This piece joins a toy robot's head to its body and lets a child turn the head. Heights are from the body's top face, and the neck's axis is upright.

- Body: two bosses for 2 mm tapping screws end at height 0, 8.1 mm left and right of the axis. Between them is an opening 20.4 x 11.8 mm, long side fore and aft, in a plate 1.2 mm thick.
- Head: two shells close round the neck with a hole of 24.8 mm. Their shelf ends at 5.45 mm. An O-ring, 24 mm bore and 1 mm cord, lies in its groove, whose floor is at 4.95 mm; squeeze it by 0.15 mm. Above the shelf there is room to 14 mm radius, and to 16 mm in front, between the stops. Four ribs of the shells close this room at 7.6 mm; they bear on the neck and keep the ring squeezed.
- Stops: two ribs in the head's front, faces 8.7 mm either side of the middle, from 11 mm ahead of the axis. The head stops at 30 degrees each way.
- A five-wire plug, 7 x 2.7 mm, and the fingers guiding it pass through.
- Loads: 70 N upward on the head, 0.34 N·m against a stop.
- 200,000 a year.

The head needs a round bearing, a ledge that can't pull out, and an open middle. A flanged spool in moulded ABS gives all three. The collar starts at 12.2 mm radius and widens by 1 degree of draft toward the flange, still inside the hole's 12.4 mm.

The flange's underside sits at 5.8 mm, which leaves 0.85 mm for the 1 mm ring. Its radius is 13.9 mm, so it overlaps the shells' hole by 1.5 mm all round.

A lug on the flange, 2.6 mm wide, reaches 15.35 mm forward. After 30 degrees its corner meets a rib 12.5 mm from the axis. There 0.34 N·m makes 27 N, which acts 1.5 mm out from the lug's 2.6 x 1.8 mm root and bends it with about 20 MPa.

The floor is 1.3 mm thick under the two screw heads, which share the 70 N. A slot of 18 x 9.4 mm passes plug and fingers, and its raised edge below drops into the body's opening with 0.1 mm of play a side to place the neck.

The part in build123d (millimetres):

```python
"""Neck. z counts from the ground, so the body's top face lies at NECK_Z; the front is toward -y."""

import math
from build123d import *

DRAFT = 1
WALL, RIB, INSIDE_R = 1.5, 1.2, 0.6
PLAY = 0.1  # a side, between mouldings that sit in each other
CLEAR = 2.2
SEAT = 1.3  # plastic under a screw's head
NECK_R, NECK_Z, NECK_TURN = 12.2, 43.2, 30
FLANGE_R, FLANGE_Z, FLANGE_T, NECK_LUG = 13.9, 49, 1.8, 2.6
NECK_RIB_X = 8.7
NECK_BORE, NECK_SLOT, NECK_SCREWS = 9.4, 18, [(s * 8.1, 0) for s in (1, -1)]  # the slot passes the neck's plug between two slim fingers


def up(z):
    return Plane.XY.offset(z)


def down(z):
    """Looks along -z; its x runs the other way."""
    return Plane((0, 0, z), (-1, 0, 0), (0, 0, -1))


def bar(u0, u1, v0, v1, pair=False, mode=Mode.ADD):
    """A rectangle by its edges in the open sketch; pair: on both sides of the middle."""
    with Locations(*[(s * (u0 + u1) / 2, (v0 + v1) / 2) for s in ((1, -1) if pair else (1,))]):
        Rectangle(abs(u1 - u0), abs(v1 - v0), mode=mode)


def discs(spots, d, mode=Mode.ADD):
    with Locations(*spots):
        Circle(d / 2, mode=mode)


def wire_way(grow=0):
    """The slot through the neck, made larger by grow all round"""
    with BuildSketch() as way:
        SlotOverall(NECK_SLOT + 2 * grow, NECK_BORE + 2 * grow, rotation=90)
    return way.sketch


stop = (NECK_RIB_X - NECK_LUG / 2 * math.cos(math.radians(NECK_TURN))) / math.sin(math.radians(NECK_TURN))
with BuildPart() as neck:
    with BuildSketch(up(NECK_Z)):
        Circle(NECK_R)
    extrude(amount=FLANGE_Z - NECK_Z, taper=-DRAFT)
    with BuildSketch(up(FLANGE_Z)):  # flange, with the lug that ends the head's turn
        Circle(FLANGE_R)
        bar(-NECK_LUG / 2, NECK_LUG / 2, -stop - 0.2, 0)
    extrude(amount=FLANGE_T)
    with BuildSketch(up(NECK_Z + SEAT)):
        Circle(NECK_R - WALL)
    extrude(amount=10, taper=-DRAFT, mode=Mode.SUBTRACT)
    fillet(neck.edges().filter_by_position(Axis.Z, NECK_Z + SEAT - 0.01, NECK_Z + SEAT + 0.01), INSIDE_R)
    with BuildSketch(down(NECK_Z)):  # pilot
        add(wire_way(RIB - PLAY))
    extrude(amount=SEAT, taper=DRAFT)
    with BuildSketch(up(NECK_Z - SEAT)):
        add(wire_way())
        discs(NECK_SCREWS, CLEAR)
    extrude(amount=2 * SEAT, mode=Mode.SUBTRACT)

result = neck.part
```
